- Lines the hollow shaft of a forearm's reducer, so that wires and an air hose never touch what spins.
- Datum: the reducer's output face, on the joint's axis. The output has a 19 mm bore, 3 mm long. The shaft behind it has the same bore, turns at up to 4,600 rpm and runs from 3.5 to 48 mm behind the datum. The tube must cover it to the end without touching.
- In front of the datum is the forearm, with a recess 25 mm across and 2 mm deep, then a 17.5 mm bore, 6 mm long, with a 0.5 mm lead-in. The tube turns with the forearm, ±190°, and is held between the two.
- Free bore for the wiring: at least 12.5 mm, smooth, no sharp edge inside.
- Grease on the wiring's sleeve.
- 4,000 a year.

Wires rub here for the robot's whole life, so the tube is acetal, which is slippery and unharmed by grease. Injection moulding gives the thin wall and the collar in one shot.

The collar, 24.8 mm across and 1.9 mm thick, is trapped in the recess, so nothing else fixes the tube. From it the tube runs 52 mm back, 4 mm past the shaft's end, and stands out 8.1 mm in front through the forearm's bore.

Outside it is 17.3 mm at the collar and narrows away from it on both sides by 0.5° for the mould. That leaves 0.88 mm to the shaft at the tightest place, where the shaft begins. The bore tapers one way only, from 15 to 14 mm, so a single core pulls out. The wall is 1.0 to 1.2 mm. Both mouths of the bore are rounded by 0.5 mm, as the brief forbids square edges and the twisting wires would chafe on them. At the narrow mouth, behind, the rounding would hook the core, so the mould's other half forms it, and no flash may stand where the two meet.

The collar's roots are rounded by 0.6 mm. The lead-in clears the front one, and the output's bore clears the back one by 0.25 mm. A flat 0.8 mm deep on its rim takes the gate, so the stub left there doesn't foul the recess.

The collar is 0.1 mm thinner than the recess is deep, as one of the full 2 mm, moulded slightly over size, would hold the reducer off the forearm. This play lets the tube's back end swing by about 0.2 mm, and the gap to the shaft's end is 1.3 mm.

CAD program (OpenSCAD, mm):

```openscad
// J4 cable tube.

$fn = 96;

eps = 0.01;

shaft = 25;
hollow_bore = 19;

tube_collar = 1.9;  // in a recess 2 deep, so that the reducer seats on the forearm
tube_wall = 1.2;
tube_draft = 0.5;
tube_above = 10;
gate_flat = 0.8;  // on the collar's rim, so that the gate's vestige clears the recess
mouth_radius = 0.5;  // at both ends of the bore, where the wires rub
outside = hollow_bore - 1.7;
below = 52;
collar = shaft - 0.2;

function slope(height, angle) = height * tan(angle);
function across_at(z) = outside + 2 * slope(z, tube_draft);

// Rounded corner between the tapered bore and an end face, centred at height z.
function mouth(z, from, to, steps = 24) =
    let (x = across_at(z) / 2 - tube_wall + mouth_radius / cos(tube_draft))
    [for (i = [0:steps])
        let (a = from + (to - from) * i / steps)
        [x + mouth_radius * cos(a), z + mouth_radius * sin(a)]];

module profile() {
    // Round the roots of the collar.
    offset(r = -tube_wall / 2) offset(delta = tube_wall / 2)
        polygon(concat(
            mouth(-below + mouth_radius, 180 - tube_draft, 270),
            [
                [across_at(-below) / 2, -below],
                [outside / 2, 0],
                [collar / 2, 0],
                [collar / 2, tube_collar],
                [outside / 2, tube_collar],
                [across_at(tube_collar - tube_above) / 2, tube_above]
            ],
            mouth(tube_above - mouth_radius, 90, 180 - tube_draft)
        ));
}

difference() {
    rotate_extrude() profile();
    translate([collar / 2 - gate_flat, -collar, -eps])
        cube([collar, 2 * collar, tube_collar + 2 * eps]);
}
```
